Inside a robot's head, one part must join the face, the skull and the neck. Datum: the neck post's axis at its top; x left, y rear, z up.

- Neck post: 30 mm square, open at the top, with two leads coming out. M4 threads in its front face at z = −9 and −55.
- Face shell: four M4 screws from the front at x = ±32, z = −9 and −55, bearing at y = −18.
- Skull: two bosses at (±16, 103, −9), for 4.2 mm screws driven rearward and 10° upward. The face is still off then, and the skull and this part are not yet on the neck post.
- Two posts under the crown stand at (±24, −4), base at z = 9, each with an M4 thread. A hand presses them with 100 N in all.
- Stay within ±50 in x.
- 600 a year.

All the joints lie on three planes: the front of the neck, a level one above it, and one tilted 10° at the skull. A single 3 mm steel strip with two bends makes all three. It is laser-cut from S235 and zinc plated.

The front leg hangs on the neck post by two M4 screws. The crown posts stand only 12.5 mm behind that leg's middle, so 100 N bends the 84 mm wide sheet with 1.25 N·m, or about 12 MPa across the upper row of screw holes. Further back only the skull hangs on it, so the strip narrows to 52 mm.

The face's four screws need threads, so those holes take clinch nuts.

The skull's screws are driven from the front, along the tilted line. Two 12 mm holes in the front leg let the driver through to them. Its axis runs only 1 mm beside the neck post's flank, so the skull is screwed on before the bracket goes onto the post. A 20 mm hole above the neck post passes the leads.

CAD program (build123d, mm):

```python
"""Head bracket. It hangs on the neck tube; the face is screwed to its front leg and the skull to its rear one. Heights count from the robot's floor; the brief's datum lies at (0, 72, 1419)."""

import math
from build123d import *

SIDES = (1, -1)
CLEAR = {2.2: 2.6, 2.9: 3.4, 3: 3.4, 4: 4.5, 4.2: 4.8, 5: 5.5, 6: 6.6, 8: 9}
CLINCH = {3: (4.2, 6.3, 1.5), 4: (5.4, 7.9, 2), 5: (6.4, 8.7, 2)}  # clinch nuts: hole, body, height
SKULL_TILT = 10
POST_SCREW = 4
TUBE = 30
NECK_TUBE_Y, HEAD_Z, BRACKET_T, BRACKET_W, BRACKET_LOW, BRACKET_REACH = 72, 1425, 3, 84, 1354, 172
CROWN_POSTS = [(x * 24, 68) for x in SIDES]
HEAD_SCREWS, FACE_SCREWS, SKULL_SCREW = (1364, 1410), [(x * 32, z) for z in (1364, 1410) for x in SIDES], (16, 18)
SKULL_WAY = Vector(0, math.cos(math.radians(SKULL_TILT)), math.sin(math.radians(SKULL_TILT)))
X, Y, Z = Vector(1, 0, 0), Vector(0, 1, 0), Vector(0, 0, 1)


def facing(at, way):
    """A plane through at that looks along way."""
    way = Vector(way)
    return Plane(at, x_dir=X if abs(way.X) < 1e-9 else Z.cross(way), z_dir=way)


def pin(at, way, d, length, behind=0.0):
    return Solid.make_cylinder(d / 2, length + behind, facing(at, way).offset(-behind))


BRACKET_Y = NECK_TUBE_Y - TUBE / 2 - BRACKET_T
SKULL_DOWN = Vector(0, SKULL_WAY.Z, -SKULL_WAY.Y)
SKULL_SCREWS = [Vector(side * SKULL_SCREW[0], BRACKET_REACH, HEAD_Z + BRACKET_T) + SKULL_DOWN * SKULL_SCREW[1] for side in SIDES]


def folded(points, t):
    """The section of a sheet bent along this middle line, with an inside radius of one thickness."""
    points = [Vector(p) for p in points]
    ways = [(b - a).normalized() for a, b in zip(points, points[1:])]
    mitres = [Z.cross(a + b) / (1 + a.dot(b)) * t / 2 for a, b in zip(ways[:1] + ways, ways + ways[-1:])]
    with BuildSketch() as section:
        Polygon(*(p - m for p, m in zip(points, mitres)), *[p + m for p, m in zip(points, mitres)][::-1], align=None)
        for p, m, a, b in zip(points[1:], mitres[1:], ways, ways[1:]):
            inside = math.copysign(1, a.cross(b).Z)
            for corner, radius in ((p + m * inside, t), (p - m * inside, 2 * t)):
                fillet(section.vertices().sort_by_distance(corner)[0], radius)
    return section.sketch


def holes(places, d):
    with BuildSketch() as pattern:
        with Locations(*places):
            Circle(d / 2)
    return pattern.sketch


t = BRACKET_T
knee = Vector(BRACKET_REACH + t / 2 * (SKULL_WAY.Z - 1) / SKULL_WAY.Y, HEAD_Z + t / 2)
with BuildPart() as bracket:
    extrude(Plane.YZ * folded([(BRACKET_Y + t / 2, BRACKET_LOW), (BRACKET_Y + t / 2, HEAD_Z + t / 2), knee, knee + Vector(SKULL_DOWN.Y, SKULL_DOWN.Z) * 26], t), amount=BRACKET_W / 2, both=True)
    with BuildSketch(Plane.XY.offset(BRACKET_LOW)):
        half = [(BRACKET_W / 2, 0), (BRACKET_W / 2, 90), (26, 140), (26, 200)]
        Polygon(*half, *((-x, y) for x, y in half[::-1]), align=None)
        add(holes([(0, NECK_TUBE_Y + 3)], 20) + holes(CROWN_POSTS, CLEAR[POST_SCREW]), mode=Mode.SUBTRACT)
    extrude(amount=100, mode=Mode.INTERSECT)
    # Two holes let the driver through to the skull's screws
    access = [(at.X, round(at.Z - (at.Y - BRACKET_Y) * SKULL_WAY.Z / SKULL_WAY.Y)) for at in SKULL_SCREWS]
    front = [(x, z, d) for places, d in ((FACE_SCREWS, CLINCH[4][0]), ([(0, z) for z in HEAD_SCREWS], CLEAR[4]), (access, 12)) for x, z in places]
    add([pin((x, BRACKET_Y, z), Y, d, t) for x, z, d in front] + [pin(at, -SKULL_WAY, CLEAR[4.2], t + 1, 1) for at in SKULL_SCREWS], mode=Mode.SUBTRACT)

result = bracket.part
```
